The electronics bay of a travelling carriage is open at its ends, between two upright side plates 400 mm apart. X is measured from the middle, Y inward from the plates' end edges, and Z up from a level 187 mm below the bay's roof; the plates run on 5 mm below that level. Each plate has M6 threads at Y = 19, Z = 50 and 140. A floor, its top at Z = 26, comes within 2 mm of the end; from Y = 30 outward it is only 376 mm wide, which leaves 12 mm free beside each plate.

The closure carries a service door of 280 x 116 mm, centred at X = -35, Z = 80, with 16 mm gasket tape round its rim and screws on 264 x 100 mm. It also carries a socket, 32 x 88 mm, at X = 150, Z = 56, with screws 37 mm above and below. Rain and dust; no load. Four a year.

I fold one U from 2 mm 5052-H32: a face 400 mm wide and 187 mm high, with a 28 mm flange on each side. The flanges lie flat on the side plates, give sealant a wide seat, and stiffen a face that has a large opening.

Holes of 6.6 mm sit 19 mm in from the face, clear of the bend and 9 mm from the flange's edge. The M6 screws go in from inside, so no heads show outside.

The door opening is 248 x 84 mm, the door less 16 mm all round, so the whole gasket has metal behind it. A 20 x 44 mm slot passes the socket's leads. Door and socket screws cut their own threads in 3.2 mm pilots, which saves nuts behind the sheet. Outline, openings and holes are laser-cut flat before the two folds.

The model, in OpenSCAD:

```openscad
// End panel. Its face lies on y = 0 and its lower edge on z = 0; the flanges point to +Y.

$fn = 96;

eps = 0.01;

TAPPING_PILOT = 3.2;
SIDE_L = 730;
SIDE_X = 200;
SHELF_T = 3;
ROOF_Z = 1610;
PANEL_T = 2;
PANEL_LIP = 28;
PANEL_Z = 1420;
PANEL_SCREWS_Z = [1470, 1560];
PANEL_H = ROOF_Z - SHELF_T - PANEL_Z;
DOOR = [280, 116];
DOOR_X = -35;
DOOR_Z = 1500;
DOOR_LAP = 16;
SOCKET = [32, 88];
SOCKET_X = 150;
SOCKET_Z = 1476;
PASS_M6 = 6.6;
PANEL_SCREW_Y = SIDE_L / 2 - PANEL_LIP + 9;

// The corners of a rectangle about (x, y).
function four(across, along, x = 0, y = 0) =
    [for (i = [-1, 1], j = [-1, 1]) [x + i * across / 2, y + j * along / 2]];

function bend_radius(t) = t < 3 ? t : t + 1;

function socket_screws(across = SOCKET_X, z = SOCKET_Z) =
    [for (way = [-1, 1]) [across, z + way * (SOCKET[1] / 2 - 7)]];

function door_screws() =
    four(DOOR[0] - DOOR_LAP, DOOR[1] - DOOR_LAP, DOOR_X, DOOR_Z);

module rounded_rectangle(w, h, r) {
    offset(r = r)
        square([w - 2 * r, h - 2 * r], center = true);
}

// Sheet folded to a U, w by h outside, with its back on the X axis.
module folded_section(w, h, t) {
    translate([0, h])
        difference() {
            rounded_rectangle(w, 2 * h, bend_radius(t) + t);
            rounded_rectangle(w - 2 * t, 2 * h - 2 * t, bend_radius(t));
            translate([-w / 2 - eps, 0])
                square([w + 2 * eps, h + eps]);
        }
}

// Openings and screw holes in the face, drawn in X and Z.
module face_openings() {
    translate([DOOR_X, DOOR_Z - PANEL_Z])
        rounded_rectangle(DOOR[0] - 2 * DOOR_LAP, DOOR[1] - 2 * DOOR_LAP, 6);
    translate([SOCKET_X, SOCKET_Z - PANEL_Z])
        rounded_rectangle(SOCKET[0] - 12, SOCKET[1] / 2, 3);
    for (p = concat(door_screws(), socket_screws()))
        translate([p[0], p[1] - PANEL_Z])
            circle(d = TAPPING_PILOT);
}

module panel() {
    difference() {
        linear_extrude(PANEL_H)
            folded_section(2 * SIDE_X, PANEL_LIP, PANEL_T);

        translate([0, PANEL_T + eps, 0])
            rotate([90, 0, 0])
                linear_extrude(PANEL_T + 2 * eps)
                    face_openings();

        // Screw holes through both flanges.
        for (z = PANEL_SCREWS_Z)
            translate([0, SIDE_L / 2 - PANEL_SCREW_Y, z - PANEL_Z])
                rotate([0, 90, 0])
                    cylinder(d = PASS_M6, h = 2 * SIDE_X + 2 * eps, center = true);
    }
}

panel();
```
